- The upstream half of a disc-shaped air filter between a waste bottle and a vacuum line.
- Datum: the membrane's upstream face, z = 0; the hose side is positive.
- Membrane: 57 diameter, 0.2 thick, already fixed to the other half. Air flow presses it against that half; a pressure surge may lift it back.
- Other half: PP, 64 across, with a round spigot of 60.5 diameter and about 2.2 high, which reaches z = 0. The joint must be airtight and permanent.
- Hose: silicone, bore 6 to 10, pushed on by hand over about 12 mm and pulled off with up to 50 N.
- Clear bore at least 4 mm.
- Up to 1 bar from outside.
- Steam at 121 °C for 20 minutes; droplets of waste liquid.
- The filter is thrown away whole.
- 3,000 a year.

A throwaway piece that sees steam and has to weld to PP is best moulded in PP.

The rim is 64 mm across, with a skirt that reaches 1.9 mm past the membrane. Its 60 mm bore is 0.25 mm a side smaller than the spigot. Under ultrasound that overlap melts into a shear joint, airtight all round. The mouth flares to 61 mm, which leads the spigot in and catches the melt.

Air spreads in a chamber 53 mm across, 2 mm deep at the centre and 1 mm at the edge, under a plate nearly 2 mm thick. Twelve ribs, 0.9 mm wide, stop a surge from lifting the membrane. More aren't needed, since the flow presses it the other way.

The nozzle has two steps of two barbs each, with crests of 11 and 7.4 mm for hoses of 10 and 6 mm bore, and narrows to 4.2 mm inside. Two slides close round the barbs.

The part in FreeCAD (millimetres):

```python
"""Filter inlet."""

import math

import FreeCAD as App
import Part
from FreeCAD import Vector

BARB_6 = 7.4
BARB_10 = 11
FILTER_D = 64
FILTER_T = 3.5
FILTER_BARB = 32
FILTER_STEP = 20
FILTER_ROOM = 53
FILTER_SEAM, FILTER_RIBS = 60, [(12, 4, 0), (12, 10, 15), (24, 17, 7.5)]  # ribs: count, inner radius, first angle
SHEAR = 0.25


def turned(*points):
    """Revolves the outline (radius, height) about Z; a third number rounds that corner."""
    corners = [Vector(p[0], 0, p[1]) for p in points]
    edges = []
    start = corners[-1]
    for i, p in enumerate(points):
        corner = corners[i]
        if len(p) > 2:
            back = (corners[i - 1] - corner).normalize()
            ahead = (corners[(i + 1) % len(corners)] - corner).normalize()
            half_angle = back.getAngle(ahead) / 2
            reach = p[2] / math.tan(half_angle)
            middle = corner + (back + ahead).normalize() * (p[2] / math.sin(half_angle) - p[2])
            first, last = corner + back * reach, corner + ahead * reach
            edges.append(Part.LineSegment(start, first).toShape())
            edges.append(Part.Arc(first, middle, last).toShape())
            start = last
        else:
            edges.append(Part.LineSegment(start, corner).toShape())
            start = corner
    return Part.Face(Part.Wire(edges)).revolve(Vector(0, 0, 0), Vector(0, 0, 1), 360)


def barbs(crest, z0, z1, count, depth=0.5):
    step = (z1 - z0) / count
    return [p for i in range(count) for p in ((crest / 2 - depth, z0 + i * step), (crest / 2, z0 + i * step))] + [(crest / 2 - depth, z1)]


SEAM_MOUTH = [(FILTER_SEAM / 2, -1.2), (FILTER_SEAM / 2 + 2 * SHEAR, -1.9)]  # leads the outlet half in, and traps the melt
rim = [(FILTER_SEAM / 2, 0), *SEAM_MOUTH, (FILTER_D / 2, SEAM_MOUTH[1][1], 0.4), (FILTER_D / 2, FILTER_T, 1)]
grid = FILTER_RIBS[:1]

# raised rim and hub; stepped barb for hose of 6 to 10 bore
room, face = FILTER_ROOM / 2, FILTER_T - 0.6
half = turned((room, 0), *rim, (room + 1.5, FILTER_T), (room + 1, face), (14, face + 0.5), (13.5, FILTER_T + 0.5), (5.6, FILTER_T + 0.8, 1), (5.3, 10), (4.5, 10),
              *barbs(BARB_10, 12, FILTER_STEP - 1, 2, 0.9), (3.2, FILTER_STEP), *barbs(BARB_6, FILTER_STEP + 2, FILTER_BARB, 2),
              (2.1, FILTER_BARB), (2.25, FILTER_STEP - 1), (3.2, FILTER_STEP - 4), (3.4, 2), (room, 1))

# ribs stop a surge from lifting the membrane
ribs = []
for count, inner, first in grid:
    rib = Part.makeBox(room + 0.5 - inner, 0.9, 2.2, Vector(inner, -0.45, 0))
    for i in range(count):
        ribs.append(rib.rotated(Vector(0, 0, 0), Vector(0, 0, 1), first + i * 360 / count))

result = half.multiFuse(ribs).removeSplitter()
Part.show(result)
```
